- This adapter joins an artificial knee to the socket above it and lets the fitter tilt the socket 7° each way.
- Datum: centre of the knee axle, which is also the tilt centre; x forward, z up, mm.
- Above: a modular receiver sits on a dome of 25 radius, between 9 and 16 from the axis. Its four M8 set screws grip an inverted pyramid 12 high, 16 square at its top at z = 35, with flanks at 8°.
- Below: an aluminium knee head with its top face at z = 14.5, to be bored to suit. A fork opens in it 13 behind the axis.
- An 11.96 axle crosses at z = 0. An M5 set screw reaches it from the front, 24° above level.
- Loads: 1,334 N down; 100 N m fore and aft.
- It must never pull out of the head. 4,000 a year.

The pyramid's neck decides the material. Just above its 2 mm root fillet it is 13.2 mm square: 100 N m / 382 mm³ = 262 MPa. Ti-6Al-4V yields at 880, which also leaves room for the local pressure of the set screws.

Dome and shank are round, so the part is turned first; the four flanks are then milled. The shank is 20.06 mm for a press fit in a 20 mm bore and leaves 3 mm to the fork. It reaches down to z = -10, past the axle, and has a 12.3 mm cross hole. Once the axle is in, the shank cannot leave even if the press fit loosens. The 0.3 mm of clearance keeps the axle seated in the head, not in the shank.

A 5.5 mm hole lets the axle's set screw through. A 13 mm bore from below lightens the shank and leaves a 3.5 mm wall.

The part in FreeCAD (millimetres):

```python
"""Knee pyramid."""

import math
import FreeCAD as App
import Part
from FreeCAD import Vector

FORWARD = Vector(1, 0, 0)
LATERAL = Vector(0, -1, 0)
UP = Vector(0, 0, 1)
LEAD = 0.5  # lead-in chamfer
TIGHT = 0.03  # press fits
DRILL_POINT = 118
DOME_R = 25
DOME_BASE, DOME_BASE_R = 15, 20
PYRAMID_ROOT, PYRAMID_TOP = 23, 35
PYRAMID_SQUARE, PYRAMID_CORNERS_D, PYRAMID_TAPER, PYRAMID_FILLET = 16, 19.6, 8, 2
PYRAMID_NECK = PYRAMID_SQUARE / 2 - (PYRAMID_TOP - PYRAMID_ROOT) * math.tan(math.radians(PYRAMID_TAPER))
HEAD_TOP = 14.5
SHANK_D, SHANK_END, SHANK_FILLET = 20, -10, 1
# holes: at, along, d, depth
SHANK_HOLLOW = (Vector(0, 0, SHANK_END), UP, 13, DOME_BASE - SHANK_END)
PYRAMID_BLANK = [(PYRAMID_CORNERS_D / 2 - 1, PYRAMID_TOP), (PYRAMID_CORNERS_D / 2, PYRAMID_TOP - 1), (PYRAMID_CORNERS_D / 2, PYRAMID_ROOT), (DOME_BASE_R, DOME_BASE, DOME_R)]
KNEE_PYRAMID_SHANK = [(SHANK_D / 2 - LEAD, SHANK_END), (SHANK_D / 2 + TIGHT, SHANK_END + 1), (SHANK_D / 2 + TIGHT, HEAD_TOP - SHANK_FILLET),
                      (SHANK_D / 2 + TIGHT + SHANK_FILLET, HEAD_TOP, SHANK_FILLET), (DOME_BASE_R, HEAD_TOP)]
KNEE_BORE = 12  # shaft diameter
AXLE_D = KNEE_BORE
AXLE_SCREW_ANGLE = 24
AXLE_SCREW_WAY = App.Rotation(Vector(0, 1, 0), -AXLE_SCREW_ANGLE).multVec(FORWARD)
SHANK_HOLES = [(Vector(0, SHANK_D / 2 + TIGHT, 0), LATERAL, AXLE_D + 0.3, SHANK_D + 2),  # the axle keeps the pressed shank from leaving
               (AXLE_SCREW_WAY * 12.5, AXLE_SCREW_WAY * -1, 5.5, 9)]


def half_section(*points):
    """The section of a turned piece, to revolve about Z."""
    edges = []
    for start, end in zip(points, (*points[1:], points[0])):
        a, b = Vector(start[0], 0, start[1]), Vector(end[0], 0, end[1])
        if len(end) == 3:
            # the arc bulges to the left of the way from start to end
            chord = b - a
            sagitta = end[2] - math.sqrt(end[2] ** 2 - (chord.Length / 2) ** 2)
            left = Vector(-chord.z, 0, chord.x) * (1 / chord.Length)
            edges.append(Part.Arc(a, (a + b) * 0.5 + left * sagitta, b).toShape())
        else:
            edges.append(Part.LineSegment(a, b).toShape())
    return Part.Face(Part.Wire(edges))


def turned(*points):
    """A piece turned about Z."""
    return half_section(*points).revolve(Vector(0, 0, 0), UP, 360)


def drill(piece, *holes):
    """Feature: drilled holes."""
    for at, along, d, depth in holes:
        point = d / 2 / math.tan(math.radians(DRILL_POINT / 2))
        tool = turned((0, -0.3), (d / 2, -0.3), (d / 2, depth), (0, depth + point))
        turn = App.Rotation(UP, along) * App.Rotation(UP, 37)
        piece = piece.cut(tool.transformed(App.Placement(at, turn).toMatrix()))
    return piece


def pyramid(piece):
    """Feature: dome and pyramid."""
    blank = turned((0, PYRAMID_TOP), *PYRAMID_BLANK, (0, DOME_BASE))
    piece = piece.fuse(blank).removeSplitter()
    flank = Part.makeBox(10, 30, 15, Vector(0, -15, 0))
    root = [e for e in flank.Edges if abs(e.CenterOfMass.x) < 1e-6 and abs(e.CenterOfMass.z) < 1e-6]
    flank = flank.makeFillet(PYRAMID_FILLET, root)
    place = App.Placement(Vector(PYRAMID_NECK, 0, PYRAMID_ROOT), App.Rotation(Vector(0, 1, 0), PYRAMID_TAPER))
    flank = flank.transformed(place.toMatrix())
    for angle in (0, 90, 180, 270):
        piece = piece.cut(flank.rotated(Vector(0, 0, 0), UP, angle))
    return piece


piece = turned((0, SHANK_END), *KNEE_PYRAMID_SHANK, (DOME_BASE_R, DOME_BASE), (0, DOME_BASE))
piece = pyramid(piece)
piece = drill(piece, SHANK_HOLLOW, *SHANK_HOLES)

result = piece.removeSplitter()
Part.show(result)
```
